This pulley drives the blade spindle of a stone saw from a 15 kW motor; 120 are needed a year.

- Shaft: 50 mm, ending 110 mm from the shoulder that the pulley sits against. Datum: that shoulder, z outwards.
- Key: 14 mm wide, 80 mm long, from z 12 to 92, standing 3.5 mm proud of the shaft.
- Belt: one banded SPB belt of four ribs at 19 mm pitch, the first at z 42.5. Pitch diameter 160 mm, to suit the belt's length and the motor's pulley.
- A fixed guard sheet stands at z 10 to 12, with a 92 mm hole round the shaft. Outside it, from z 20 on, there is room for 190 mm diameter, as the guard's floor lies 100 mm below the shaft's axis.
- A screw in the shaft's end must be able to clamp the pulley against the shoulder.
- 98 N m at 1,460 rpm, 215 N m at start.

Cast iron wears well against belts and turns cleanly. At 120 a year the pulley is turned and grooved from bar, with no pattern to make, and the keyway is broached.

The guard sheet decides the shape. A hub of 84 mm passes its 92 mm hole with 4 mm all round, and the rim begins at z = 30, well outside. The rim is 167 mm across, 3.5 mm over the pitch line on each side, with four grooves of 34 degrees, 17.5 mm deep.

The length is 112 mm, 2 mm more than the shaft, so a washer under the end screw presses on the pulley and not on the shaft. The bore has 0.02 mm of play.

At start the key carries 215 / 0.025 = 8.6 kN on 66 x 3.5 mm, which is 37 MPa. Behind the keyway the hub still has 13 mm of iron.

The part in OpenSCAD (millimetres):

```openscad
// Spindle pulley.

$fn = 192;

SLIP = 0.02;
LEAD_IN = 1;
PULLEY_D = 160;
GROOVES = 4;
GROOVE_PITCH = 19;
// ISO 4183 SPB
GROOVE_TOP = 16.3;
GROOVE_DEEP = 17.5;
GROOVE_ANGLE = 34;
PULLEY_RIM = PULLEY_D / 2 + 3.5;
PULLEY_HUB = [84, 30];
PULLEY_LONG = 112;
GROOVE_ZS = [for (k = [0 : GROOVES - 1]) PULLEY_HUB[1] + 12.5 + k * GROOVE_PITCH];
SPINDLE_D = 50;
SPINDLE_KEY = [14, 9, 80];
eps = 0.01;

module keyway(bore, wide, long) {
    translate([0, -wide / 2, -eps])
        cube([keyway_reach(bore), wide, long + 2 * eps]);
}

function keyway_reach(bore) = bore / 2 + (bore > 44 ? 3.8 : 3.3);  // DIN 6885

function groove(z, deep) =
    let (floor_half = GROOVE_TOP / 2 - deep * tan(GROOVE_ANGLE / 2))
    [
        [PULLEY_RIM, z - GROOVE_TOP / 2],
        [PULLEY_RIM - deep, z - floor_half],
        [PULLEY_RIM - deep, z + floor_half],
        [PULLEY_RIM, z + GROOVE_TOP / 2]
    ];

// A profile of (radius, z) about z; the bore and the hub get a lead-in at the bottom.
module wheel(bore) {
    inner = (bore + SLIP) / 2;
    hub = PULLEY_HUB[0] / 2;
    step = PULLEY_HUB[1];

    rotate_extrude()
        polygon([
            [inner, LEAD_IN],
            [inner + LEAD_IN, 0],
            [hub - LEAD_IN, 0],
            [hub, LEAD_IN],
            [hub, step],
            [PULLEY_RIM, step],
            for (z = GROOVE_ZS) each groove(z, GROOVE_DEEP),
            [PULLEY_RIM, PULLEY_LONG],
            [inner, PULLEY_LONG]
        ]);
}

difference() {
    wheel(SPINDLE_D);
    keyway(SPINDLE_D, SPINDLE_KEY[0], PULLEY_LONG);
}
```
